A motor for underwater thrusters needs a place for its type and voltage range, readable without taking the thruster apart. The marking goes on the outside of its rotor, a coated steel cylinder 50 mm across and 40 mm long, which turns at up to 8,400 rpm in sea water. It must stay on, add hardly any drag or imbalance, and keep within the cylinder's length. 3,000 a year.

Self-adhesive polyester film, 0.1 mm thick, stands sea water and adds almost nothing to the rotor's diameter. At 8,400 rpm its own weight pulls on the adhesive with only about 3 kPa: 1,400 kg/m³ × 0.1 mm × 25 mm × (880 rad/s)².

It is 60 mm long and 15 mm wide, enough for a few lines of text, and wraps about 137° of the cylinder. That leaves 25 mm of the cylinder's length free, so the edges stay well away from both rims. The corners have a 2 mm radius, because a sharp corner is where water starts to peel a film. The blank is cut flat on a steel-rule die. It weighs about 0.13 g, which the rotor's balancing takes up.

The model, in OpenSCAD:

```openscad
// Label. Self-adhesive film on the rotor's steel cylinder, unprinted.
//
// z runs along the motor's axis from its mounting face; the cylinder reaches from z = 11.3 to 51.3.

$fn = 360;

BODY_D = 50;
LABEL_L = 60;  // length
LABEL_T = 0.1;  // thickness
LABEL_W = 15;
LABEL_R = 2;
LABEL_Z = 32.8;
LABEL_ARC = LABEL_L / (BODY_D / 2 + LABEL_T / 2) * 180 / PI;

eps = 0.01;

// Rounds the upper corner at the end that lies on y = 0, with z from the label's middle
module corner_cutter() {
    translate([BODY_D / 2 - 1, 0, 0])
        rotate([90, 0, 90])
            linear_extrude(LABEL_T + 2)
                difference() {
                    translate([-eps, LABEL_W / 2 - LABEL_R])
                        square(LABEL_R + eps);
                    translate([LABEL_R, LABEL_W / 2 - LABEL_R])
                        circle(LABEL_R);
                }
    // Clears the film's upper edge
    translate([BODY_D / 2 - 1, -eps, LABEL_W / 2 - eps])
        cube([LABEL_T + 2, 2 * eps, 2 * eps]);
}

module label() {
    translate([0, 0, LABEL_Z])
        difference() {
            rotate_extrude(angle = LABEL_ARC)
                translate([BODY_D / 2, -LABEL_W / 2])
                    square([LABEL_T, LABEL_W]);
            for (side = [0, 1])
                mirror([0, 0, side]) {
                    corner_cutter();
                    rotate([0, 0, LABEL_ARC])
                        mirror([0, 1, 0])
                            corner_cutter();
                }
        }
}

label();
```
